- Side bearing for a hand-folded hinge, one on each outer face of a moving fork.
- The fork is 19 mm wide and swings between two anodised aluminium cheeks 20 mm apart.
- Each fork face has a round seat, 9.0 mm in diameter and 1.1 mm deep, centred on the hinge pin.
- The pin is 4.96 mm and bears directly in the fork; the washer must not carry it.
- Motion: 87 degrees, slowly, a few times a day.
- 2,400 a year. They must stay in the fork while it is slid in between the cheeks.
- Dust and damp, with no grease.

Bare aluminium faces would rub each other's anodising off, so the washer is acetal, which slides dry and isn't troubled by damp. It is a simple ring, turned from bar.

At 1.5 mm thick it stands 0.4 mm out of its 1.1 mm seat. Two of them bring the fork to 19.8 mm, which leaves 0.2 mm of play in all between the cheeks and keeps metal off metal.

The outside is 9.08 mm, a press of 0.08 mm in the seat, so the washer stays put during assembly. The press closes the 5.3 mm bore by about as much, to 5.22 mm, which still clears the pin by 0.13 mm all round, so the pin's load goes into the fork and not into plastic. A 0.3 mm chamfer on the outer rim of the running face helps it slide in between the cheeks.

CAD program (build123d, mm):

```python
"""Pivot washer."""

from build123d import *

POST_CHAMFER = 0.3
WASHER_T, WASHER_BORE, WASHER_SEAT, WASHER_PRESS = 1.5, 5.3, (9, 1.1), 0.08  # pressed into the fork
WASHER_D = WASHER_SEAT[0] + WASHER_PRESS
UP = (Align.CENTER, Align.CENTER, Align.MIN)

with BuildPart() as p:
    Cylinder(WASHER_D / 2, WASHER_T, align=UP)
    chamfer(p.edges().sort_by(Axis.Z)[-1], POST_CHAMFER)
    Cylinder(WASHER_BORE / 2, WASHER_T, align=UP, mode=Mode.SUBTRACT)

result = p.part
```
